Design the member between a robot's shoulder and elbow, 1,150 mm apart. Datum: shoulder axis and robot mid-plane, arm upright.

- Shoulder gear unit: output face 160 to the right, spigot 160, eighteen M16 threads on 220; body 356 across.
- Elbow gear unit: output face 185 to the right, spigot 110, eighteen M12 threads on 170; body 286 across.
- A balancing cylinder pulls on a pin 212 behind and 18 above the shoulder. Its eye is 42 wide, radius 44, centred 215 to the right, bearing bore 35; its rod is 40 thick. Pull is 37 kN, 63 at worst, from a pivot 780 behind and 42 below the shoulder.
- Travel is 50° back and 85° forward, ended by buffers on M10 studs.
- The forearm turns 210° up and 65° down from level. At each end a buffer on it meets a stop on this member; the buffers' faces are 36 across, 220 from the elbow axis and 120 to the right. The forearm's hose rail sweeps past 121 to the right, from 176 off that axis outward.
- Two hose clamps, M8 at 116 spacing, sit 330 and 850 up, 345 to the right.
- To set zero, an M8 gauge cartridge in this member faces a notch in each gear unit's case. One notch is 178 from the shoulder axis, 24° below straight ahead and 91 to the right; the other is 143 from the elbow axis, straight behind and 131 to the right.

About ten cables pass along it. Peak moment is 21 kN m. We need 1,500 yearly.

Stiffness decides this part, so it is a closed hollow box, sand-cast lying down in ductile iron with one core for the hollow and one for the eye's slot. The wall is 13 mm.

The outline is about 430 mm wide at the shoulder, 250 at the waist and 336 at the elbow, following the moment. Even if all 21 kN m reached the waist, a box of 251 x 181 with that wall has a modulus of about 0.73 million mm³, so the stress is 29 MPa.

Both gear units are screwed on from outer pockets of 300 and 240 mm, through webs of 26 and 22 mm. The pockets open into the hollow and let the cables in and out.

The ear has a 46 mm slot, 2 mm clear on each side of the eye, and holds the pin on both sides of it. The slot is open behind, so that the rod can swing through the whole travel. Bosses for the clamps and for one buffer are cast on, and so is the forearm's stop.

That stop reaches in to 102 to the right, because the buffers' faces span 102 to 138. If it ended at 126, clear of the hose rail where that now sweeps, it would catch only 12 mm of each 36 mm face. Within 175 of the elbow axis it does end at 126, to clear the gear unit's flange.

The rail and the housing on it would strike this stop, so their designer is asked for room: the housing moves 25 mm to the left, and the rail's right edge is cut back by 25 mm, to 96, for 180 mm in front of and behind the elbow axis. Both must be done before this part is made; the stop then passes the rail with 6 mm to spare. The rail itself must stay, or the hose clamp under it runs into the forearm.

The part in build123d (millimetres):

```python
"""Link arm."""

import math
from bisect import bisect
from dataclasses import dataclass
from functools import cache
from itertools import accumulate
from build123d import *

def on_y(y, x=0, z=0, way=1):
    return Plane((x, y, z), x_dir=(1, 0, 0), z_dir=(0, way, 0))


def on_z(z, x=0, y=0, way=1):
    return Plane((x, y, z), x_dir=(1, 0, 0), z_dir=(0, 0, way))


def polar(radius, angle):
    return radius * math.cos(math.radians(angle)), radius * math.sin(math.radians(angle))


def on_rim(radius, angle, z):
    """A face that looks away from the z axis; its x runs along z."""
    return Plane((*polar(radius, angle), z), x_dir=(0, 0, 1), z_dir=polar(1, angle))


def on_lug(x, y, z, angle, parting):
    """A cast face that looks toward angle in the x-z plane, and leans by the draft."""
    lean = math.copysign(math.tan(math.radians(DRAFT)), y - parting)
    (nx, nz), (tx, tz) = polar(1, angle), polar(1, angle + 90)
    return Plane((x, y, z), x_dir=(tx, 0, tz), z_dir=(nx, lean, nz))


def ring(circle, count, start=0):
    return tuple(polar(circle / 2, start + 360 * k / count) for k in range(count))


DRILL_POINT = 140


@dataclass(frozen=True, eq=False)
class Holes:
    """Like holes that go into a face. kind: "clear", "flat", "tapped" or "reamed"; fine: the pitch of a fine thread."""
    face: Plane
    spots: tuple
    d: float
    depth: float
    kind: str = "clear"
    through: bool = True
    fine: float = 0
    point: float = DRILL_POINT

    @property
    def pitch(self):
        return self.fine or PITCH[self.d]

    @property
    def core(self):
        """The drill before the tap or the reamer."""
        if self.kind == "reamed":
            return round(self.d, 1) - (0.2 if self.d < 13 else 0.5)
        return self.d - self.fine if self.fine else TAP_DRILL[self.d]

    def seats(self, lift=0):
        return [self.face.location * Pos(x, y, lift) for x, y in self.spots]


def tapped(face, spots, d, depth, through=False, fine=0):
    return Holes(face, spots, d, depth, "tapped", through, fine)


def oil_port(face, depth=10, through=False):
    return tapped(face, CENTRE, OIL_THREAD, depth, through, OIL_PITCH)


CENTRE = ((0, 0),)
PITCH = {3: 0.5, 4: 0.7, 5: 0.8, 6: 1, 8: 1.25, 10: 1.5, 12: 1.75, 16: 2, 20: 2.5, 24: 3}  # ISO 261 coarse
TAP_DRILL = {3: 2.5, 4: 3.3, 5: 4.2, 6: 5, 8: 6.8, 10: 8.5, 12: 10.2, 16: 14, 20: 17.5, 24: 21}
CLEAR = {3: 3.4, 4: 4.5, 5: 5.5, 6: 6.6, 8: 9, 10: 11, 12: 13.5, 16: 17.5, 20: 22, 24: 26}  # ISO 273 medium
LEAD_IN = 1
PILOT_PLAY = 0.06
OIL_THREAD = 10
OIL_PITCH = 1
ZERO_REACH = 18.5
SHOULDER_X, SHOULDER_Z = 350, 675
LINK_LENGTH = 1150


@dataclass(frozen=True)
class Reducer:
    """Two-stage cycloidal reducer with its main bearings. The case's flange starts at z = 0, the output face lies at z = out."""
    flange_d: float
    flange: float
    body_d: float
    length: float
    out: float
    pilot: float
    back: float
    cover: float
    hub_d: float
    spigot: float
    sun_d: float
    case_spots: tuple
    case_screw: int
    out_spots: tuple
    out_screw: int
    ratio: int
    grams: tuple  # case, carrier, main bearing, seal, disc, crank, input gear, centre gear
    hollow: float = 0
    offset: float = 0
    windows: tuple = ()  # in the cover, for screws that pass through the carrier
    ports: tuple = ()  # radius, angle and z of the oil filler and the drain
    zero: tuple = ()  # radius, angle and z of the zero notch
    input_bearings: tuple = ()  # size and z; an input gear without them sits in its motor's shaft
    neck: float = 0  # diameter of a spigot round these bearings, which lines the input gear up with its motor
    play: float = PILOT_PLAY

    @property
    def inner(self):
        return round(0.46 * min(self.body_d, self.pilot))

    @property
    def journal(self):
        return round(0.87 * self.inner)

    @property
    def crank_circle(self):
        return self.inner - 3 + self.sun_d / 2

    @property
    def crank_d(self):
        return round(0.45 * (2 * self.journal - self.crank_circle))

    @property
    def throw(self):
        return round(self.inner / 100, 1)

    @property
    def shaft_d(self):
        return 30 if self.offset else self.sun_d - 4

    @property
    def disc_bore(self):
        """An input shaft with its own bearings on the axis passes through the discs, which orbit round it."""
        return self.shaft_d + 4 if self.input_bearings and not self.offset else self.sun_d - 8

    @property
    def input_spot(self):
        return polar(self.offset, -A1_MOTOR_ANGLE)

    @property
    def oil_ports(self):
        return [oil_port(on_rim(*port)) for port in self.ports]

    @property
    def notch(self):
        return on_rim(*self.zero)

    def zero_hole(self, wall, frame=Location()):
        """For the cartridge that faces the notch when the axis is at zero; frame: where the reducer then lies in the piece that is drilled."""
        return tapped(Plane(frame * self.notch.offset(ZERO_REACH).location), CENTRE, 8, wall, through=True)

    @property
    def levels(self):
        """z where planets, first bearing, discs, second bearing and seal begin."""
        start = self.cover - self.back
        return [round(start + share * (self.length - start)) for share in (0, 0.19, 0.35, 0.73, 0.89)]


A2_REDUCER = Reducer(flange_d=410, flange=20, body_d=356, length=112, out=120, pilot=340, back=12, cover=24, hub_d=272, spigot=160, sun_d=42,
                     case_spots=ring(384, 32), case_screw=12, out_spots=ring(220, 18), out_screw=16, ratio=265, grams=(30000, 24500, 1700, 100, 7000, 2600, 490),
                     ports=((205, 73, 12), (205, -73, 12)), zero=(178, -24, 51))
A3_REDUCER = Reducer(flange_d=330, flange=18, body_d=286, length=92, out=100, pilot=270, back=10, cover=10, hub_d=216, spigot=110, sun_d=38,
                     case_spots=ring(308, 20, 9), case_screw=10, out_spots=ring(170, 18), out_screw=12, ratio=250, grams=(16000, 14400, 1000, 70, 4100, 1400, 1200),
                     ports=((165, 144, 9), (165, -90, 9)), zero=(143, 180, 46))
DRAFT, CAST_STOCK = 2, 3
GATE_CUT = 1
A2_FACE = on_y(-40, SHOULDER_X, SHOULDER_Z, way=-1)
A1_MOTOR_ANGLE = 160
LINK_WALL, LINK_PARTING = 13, -189
LINK_PLANE = Plane((0, 0, 0), x_dir=(0, 0, 1), z_dir=(0, 1, 0))
LINK_ROWS = [(-196, -22, 22, -197, -160, 3, 2.5), (-182, -76, 76, -202, -152, 3, 3), (-140, -139, 139, -212, -147, 4, 3), (-75, -186, 186, -238, -145, 4, 3),
             (0, -214, 212, -274, -145, 5, 3), (90, -214, 208, -308, -145, 5, 3.4), (170, -188, 196, -326, -145, 5, 4), (260, -166, 179, -333, -145, 5, 4.5),
             (400, -143, 153, -336, -145, 5, 5), (600, -127, 133, -331, -145, 5, 5), (760, -123, 128, -326, -145, 5, 5), (900, -128, 133, -320, -145, 5, 5),
             (1040, -148, 152, -310, -145, 5, 4.5), (1150, -168, 168, -298, -145, 4, 4), (1220, -153, 153, -286, -145, 4, 4), (1275, -112, 112, -268, -147, 3, 3.5),
             (1307, -60, 60, -240, -152, 3, 3), (1317, -18, 18, -208, -160, 3, 2.5)]
SHOULDER_SKIRT, SHOULDER_HUB_R, SHOULDER_POCKET, SHOULDER_WEB = -76, 206, 300, 26
SHOULDER_FLARE = ((-156, 175, 176), (-139, 120, 158), (-115, 60, 170), (-88, 24, 176))  # y, z and radius of the blend into the hub
ELBOW_SKIRT, ELBOW_HUB_R, ELBOW_POCKET, ELBOW_WEB = -117, 163, 240, 22
ELBOW_LOBES, ELBOW_LOBE_D = [on_y(-296, side * 62, LINK_LENGTH - 122, -1) for side in (1, -1)], 56  # in the mouth of the pocket
ELBOW_STOP, ELBOW_STOP_Y = ((8, -140), (25, -238), (-89, -222), (-50, -140)), -102  # meets the forearm's buffers over their whole width
ELBOW_STOP_ROOT = (175, -126)  # within this radius the stop ends at this y, clear of the gear unit's flange
LINK_TOP, HUB_LUG_ANGLE = LINK_LENGTH + 187, -45
A3_FACE = on_y(-85, way=-1)
LINK_A2_SEAT = on_y(A2_FACE.origin.Y - A2_REDUCER.out)
LINK_A3_SEAT = on_y(A3_FACE.origin.Y - A3_REDUCER.out, z=LINK_LENGTH)
LINK_A2_RING = Holes(on_y(LINK_A2_SEAT.origin.Y - SHOULDER_WEB, way=-1), A2_REDUCER.out_spots, CLEAR[16], SHOULDER_WEB)
LINK_A3_RING = Holes(on_y(LINK_A3_SEAT.origin.Y - ELBOW_WEB, z=LINK_LENGTH, way=-1), A3_REDUCER.out_spots, CLEAR[12], ELBOW_WEB)
EAR_X, EAR_Z, EAR_R, EAR_PIN_D = -212, 18, 56, 35
BALANCER_Y, EAR_SLOT = -215, 46
EAR_FACE = on_y(-300, EAR_X, EAR_Z, way=-1)
EAR_PIN_LENGTH, EAR_SEAT = 145, 124
EAR_SCREWS = tapped(EAR_FACE, ring(56, 3, 90), 6, 14)
LINK_CLAMP_FACES = [on_y(-345, z=z, way=-1) for z in (330, 850)]
CLAMP_SPOTS = ((-58, 0), (58, 0))
LINK_CLAMP_SCREWS = [tapped(face, CLAMP_SPOTS, 8, 14) for face in LINK_CLAMP_FACES]
LINK_FIXTURE = Holes(on_y(-212, way=-1), ring(SHOULDER_POCKET - 12, 4, 45) + tuple((x, z + LINK_LENGTH) for x, z in ring(ELBOW_POCKET - 12, 4, 45)), 6, 54)  # drains, which hold it on the machine
LINK_BUFFER = tapped(on_lug(234, -122, 6, -90, LINK_PARTING), CENTRE, 10, 15)
LINK_CLIPS = [tapped(LINK_A2_RING.face, ((0, 94),), 8, 13), tapped(LINK_A3_RING.face, ((0, -68),), 8, 13)]
LINK_EARTH = tapped(LINK_A2_RING.face, (polar(94, 10),), 8, 13)
LINK_ZEROS = [A2_REDUCER.zero_hole(14, on_y(A2_FACE.origin.Y, way=-1).location), A3_REDUCER.zero_hole(14, Pos(0, 0, LINK_LENGTH) * A3_FACE.location)]  # through the skirts of its hubs
ZERO_SEAT = (16, 12, 28)  # the flat for a cartridge: its width, and how far it runs past the thread and in all


def section(x, y0, y1, z0, z1, n, mid, slope):
    """The outline across X at x: y0 to y1 wide at height mid, z0 to z1 high; n says how full the halves above and below are. Both lean in from mid by slope, the draft."""
    y, half, edges = (y0 + y1) / 2, (y1 - y0) / 2, []
    for high, power in zip((z1 - mid, z0 - mid), n):
        lean = min(slope * abs(high), 0.6 * half)
        turns = [k * math.pi / 400 for k in range(401)]
        rise = [abs(math.sin(t)) ** (2 / power) if 0 < k < 400 else 0 for k, t in enumerate(turns)]
        fine = [Vector(x, y + (half - lean * r) * math.copysign(abs(math.cos(t)) ** (2 / power), math.cos(t)), mid + high * r) for t, r in zip(turns, rise)]
        run = [0, *accumulate((b - a).length for a, b in zip(fine, fine[1:]))]
        spots = [(bisect(run, s := run[-1] * k / 12) - 1, s) for k in range(1, 12)]
        points = [fine[0], *(fine[i] + (fine[i + 1] - fine[i]) * ((s - run[i]) / (run[i + 1] - run[i])) for i, s in spots), fine[-1]]
        ways = [Vector(0, -lean, way * high).normalized() * (run[-1] / 12) for way in (1, -1)]
        edges.append(Edge.make_spline(points, ways, parameters=list(range(13)), scale=False))
    return Wire(edges)


def even(rows, count):
    """Rows at even steps, on curves that pass through the given ones and never overshoot them."""
    steps = [math.hypot(b[0] - a[0], max(abs(v - u) for u, v in zip(a[1:5], b[1:5]))) for a, b in zip(rows, rows[1:])]
    rates = [[(v - u) / h for u, v in zip(a, b)] for a, b, h in zip(rows, rows[1:], steps)]
    slopes = [rates[0], *([2 * p * q / (p + q) if p * q > 0 else 0 for p, q in zip(a, b)] for a, b in zip(rates, rates[1:])), rates[-1]]
    out = []
    for i in range(count):
        s, k = i * sum(steps) / (count - 1), 0
        while k < len(steps) - 1 and s > steps[k]:
            s, k = s - steps[k], k + 1
        t, h = s / steps[k], steps[k]
        out.append([(1 + 2 * t) * (1 - t) ** 2 * a + t * (1 - t) ** 2 * h * p + t * t * (3 - 2 * t) * b + t * t * (t - 1) * h * q
                    for a, b, p, q in zip(rows[k], rows[k + 1], slopes[k], slopes[k + 1])])
    return out


def body(rows, at, wall=0, mid=0, count=30):
    """A smooth solid along the X of at through rows (x, y0, y1, z0, z1, n above, n below), parted at z = mid. With wall: the room inside it."""
    def slope(rows, k, i):
        a, b = rows[max(k - 1, 0)], rows[min(k + 1, len(rows) - 1)]
        return (b[i] - a[i]) / (b[0] - a[0])

    rows = even([(r[0], *(r[i] + wall * math.hypot(1, slope(rows, k, i)) * (1 if i % 2 else -1) for i in range(1, 5)), *r[5:]) for k, r in enumerate(rows)], count)
    steep = [min(math.hypot(1, max(abs(slope(rows, k, 1)), abs(slope(rows, k, 2)))), 4) for k in range(count)]
    return Solid.make_loft([at * section(*r[:5], r[5:], mid, math.tan(math.radians(DRAFT)) * s) for r, s in zip(rows, steep)])


def turned(*profile, at=Plane.XY, rounds=None):
    """A body of revolution about the z of at, from its (radius, z) corners; rounds: {corner number: radius}."""
    with BuildPart() as part:
        with BuildSketch(Plane.XZ) as sketch:
            Polygon(*profile, align=None)
            for k, radius in (rounds or {}).items():
                fillet(sketch.vertices().sort_by_distance((*profile[k], 0))[0], radius)
        revolve(axis=Axis.Z)
    return part.part if at == Plane.XY else at * part.part


def outline(*points, radius=0):
    """A polygon with rounded corners."""
    area = sum(a[0] * b[1] - a[1] * b[0] for a, b in zip(points, points[1:] + points[:1]))
    with BuildSketch() as sketch:
        Polygon(*(points if area > 0 else points[::-1]), align=None)
        if radius:
            fillet(sketch.vertices(), radius)
    return sketch.sketch


def pear(a, ra, b, rb):
    """Two circles and the tangents between them."""
    a, b = Vector(*a), Vector(*b)
    way = math.degrees(math.atan2((b - a).Y, (b - a).X))
    open_by = math.degrees(math.acos((ra - rb) / (b - a).length))
    with BuildSketch() as sketch:
        with BuildLine():
            first = CenterArc(a, ra, way + open_by, 360 - 2 * open_by)
            second = CenterArc(b, rb, way - open_by, 2 * open_by)
            Line(first @ 1, second @ 0)
            Line(second @ 1, first @ 0)
        make_face()
    return sketch.sketch


def boss(face, d, height, mode=Mode.ADD):
    """A cylinder on a face; a negative height goes into it."""
    with Locations(face.location * Pos(0, 0, height / 2)):
        Cylinder(d / 2, abs(height), mode=mode)


def bore(face, d, depth, lead=LEAD_IN):
    """A flat-bottomed bore with a lead-in."""
    mouth = ((d / 2, -lead), (d / 2 + lead, 0)) if lead else ((d / 2, 0),)
    add(turned((0, -depth), (d / 2, -depth), *mouth, (0, 0), at=face), mode=Mode.SUBTRACT)


def drill(*sets):
    """Cuts sets of holes. A blind one ends in the drill's point, and a blind thread's drill goes three pitches further."""
    tools = []
    for holes in sets:
        r, depth = holes.d / 2, holes.depth
        profile = [(0, 0), (r, 0), (r, -depth)]
        if holes.kind in ("tapped", "reamed") and not holes.through:
            r = holes.core / 2
            profile.append((r, -depth))
            if holes.kind == "tapped":
                depth += 3 * holes.pitch
                profile.append((r, -depth))
        point = 0 if holes.through else r / math.tan(math.radians(holes.point / 2))
        tool = turned(*profile, (0, -depth - point))
        tools += [seat * tool for seat in holes.seats()]
    add(tools, mode=Mode.SUBTRACT)


def lug(sketch, parting, *ends, edge=0, mode=Mode.ADD):
    """A lug or recess that is drafted from the parting to each of its ends in y; edge rounds the first end."""
    for end in ends:
        with BuildPart() as half:
            extrude(on_y(parting, way=-1) * sketch, amount=parting - end, taper=DRAFT)
            if edge and end == ends[0]:
                fillet(half.edges().group_by(Axis.Y)[-1 if end > parting else 0], edge)
        add(half.part, mode=mode)


def lug_side(face, parting, *ends):
    """(x, z) of points along a lug's face, where it meets the parting."""
    points = [face.from_local_coords((u, (parting - face.origin.Y) / face.y_dir.Y)) for u in ends]
    return [(p.X, p.Z) for p in points]


def elbow_stop():
    """The forearm's stop, which is lower near the elbow's gear unit."""
    radius, y = ELBOW_STOP_ROOT
    with BuildPart() as part:
        lug(Pos(0, LINK_LENGTH) * outline(*ELBOW_STOP, radius=8), LINK_PARTING, ELBOW_STOP_Y)
        add(turned((0, 0), (radius, 0), (radius + 1, 28), (0, 28), at=on_y(y, z=LINK_LENGTH)), mode=Mode.SUBTRACT)
    return part.part


@cache
def link_skin(stock=0):
    with BuildPart() as part:
        add(body(LINK_ROWS, LINK_PLANE, mid=LINK_PARTING, count=40))
        for z, radius, skirt in ((0, SHOULDER_HUB_R, SHOULDER_SKIRT), (LINK_LENGTH, ELBOW_HUB_R, ELBOW_SKIRT)):
            add(turned((0, LINK_PARTING - 12), (radius - 12, LINK_PARTING - 12), (radius + 2, LINK_PARTING), (radius - 2, skirt), (0, skirt), at=on_y(0, z=z), rounds={3: 6}))
        add(Solid.make_loft([Wire([Edge.make_circle(radius, on_y(y, z=z))]) for y, z, radius in SHOULDER_FLARE]))
        lug(pear((EAR_X, EAR_Z), EAR_R + 3, (-135, 140), 40), LINK_PARTING, -148, EAR_FACE.origin.Y - CAST_STOCK)
        lug(pear((-200, 200), 32, (-130, 130), 62), LINK_PARTING, -100, -192, edge=12)  # root of the ear
        lug(outline(*lug_side(LINK_BUFFER.face, LINK_PARTING, -80, 36), (268, 44), (150, 124), radius=15), LINK_PARTING, -84, -215, edge=9)  # carries the buffer
        lug(pear(polar(180, HUB_LUG_ANGLE), 34, polar(209, HUB_LUG_ANGLE), 15), LINK_PARTING, -110, -197)
        lug(outline((-48, LINK_TOP - 50), (48, LINK_TOP - 50), (27, LINK_TOP), (-27, LINK_TOP), radius=8), LINK_PARTING, -156, -222)
        add(elbow_stop())
        for face in LINK_CLAMP_FACES:
            with BuildSketch(face.offset(-38)):
                SlotOverall(168, 62)
            extrude(amount=38 + stock, taper=12)
    return part.part


def hub_room(seat, reducer, stock):
    """The room for a reducer in the link arm's hub, with the seat standing up in it."""
    r, pad = reducer.body_d / 2 + 4, reducer.hub_d / 2
    return turned((0, stock), (pad - stock, stock), (pad + 3, -3), (r, -3), (r + 4, 120), (0, 120), at=seat, rounds={3: 5})


def ear_slot():
    """Room for the counterbalance's rod eye, which swings in from above, and for its rod through the shoulder's range."""
    far = [(EAR_X + x, EAR_Z + y) for x, y in (polar(150, 94), polar(190, 150), polar(190, 230), polar(230, 291))]
    with BuildPart() as part:
        extrude(on_y(BALANCER_Y, way=-1) * outline(*far, (EAR_X + 48, EAR_Z - 40), (EAR_X + 48, EAR_Z + 36), radius=25), amount=EAR_SLOT / 2, both=True)
    return part.part


@cache
def link_core(stock=0):
    """The hollow of the link arm and the two pockets that it opens into."""
    with BuildPart() as part:
        add(body(LINK_ROWS[5:14], LINK_PLANE, LINK_WALL, LINK_PARTING, count=20))
        boss(LINK_A2_RING.face.offset(2), 2 * SHOULDER_HUB_R - 6, -80, Mode.SUBTRACT)
        boss(LINK_A3_RING.face.offset(2), 2 * ELBOW_HUB_R + 4, -80, Mode.SUBTRACT)
        boss(EAR_FACE.offset(60), 230, -260, Mode.SUBTRACT)
        for holes, d in ((LINK_A2_RING, SHOULDER_POCKET), (LINK_A3_RING, ELBOW_POCKET)):
            add(turned((0, stock), (d / 2 - 19 - stock, stock), (d / 2 - 16, -3), (d / 2, -3), (d / 2 + 6, 170), (0, 170), at=holes.face, rounds={3: 8}))
        for face in ELBOW_LOBES:
            boss(face, ELBOW_LOBE_D, 90, Mode.SUBTRACT)
    return part.part


def zero_seat(holes):
    """The floor of the recess in a hub's skirt, from which the flat for a cartridge rises; x points outward."""
    return Plane(holes.face.origin - (0, ZERO_SEAT[1], 0), x_dir=holes.face.z_dir, z_dir=(0, 1, 0))


with BuildPart() as part:
    add(link_skin())
    add(link_core(), mode=Mode.SUBTRACT)
    add(ear_slot(), mode=Mode.SUBTRACT)
    for seat, reducer in ((LINK_A2_SEAT, A2_REDUCER), (LINK_A3_SEAT, A3_REDUCER)):
        add(hub_room(seat, reducer, 0), mode=Mode.SUBTRACT)
        bore(seat, reducer.spigot, 30)
    boss(on_z(LINK_TOP - GATE_CUT, 0, LINK_PARTING), 120, 10, Mode.SUBTRACT)
    boss(EAR_FACE, EAR_SEAT, CAST_STOCK + 1, Mode.SUBTRACT)
    bore(EAR_FACE, EAR_PIN_D, EAR_PIN_LENGTH + 1)
    for holes in LINK_ZEROS:
        with BuildSketch(zero_seat(holes)):
            with Locations((10, 0)):
                SlotCenterToCenter(ZERO_SEAT[0], 20, rotation=90)
        extrude(amount=ZERO_SEAT[2], mode=Mode.SUBTRACT)
    drill(*LINK_ZEROS, LINK_FIXTURE, LINK_A2_RING, LINK_A3_RING, EAR_SCREWS, LINK_BUFFER, *LINK_CLAMP_SCREWS, *LINK_CLIPS, LINK_EARTH)

result = part.part
```
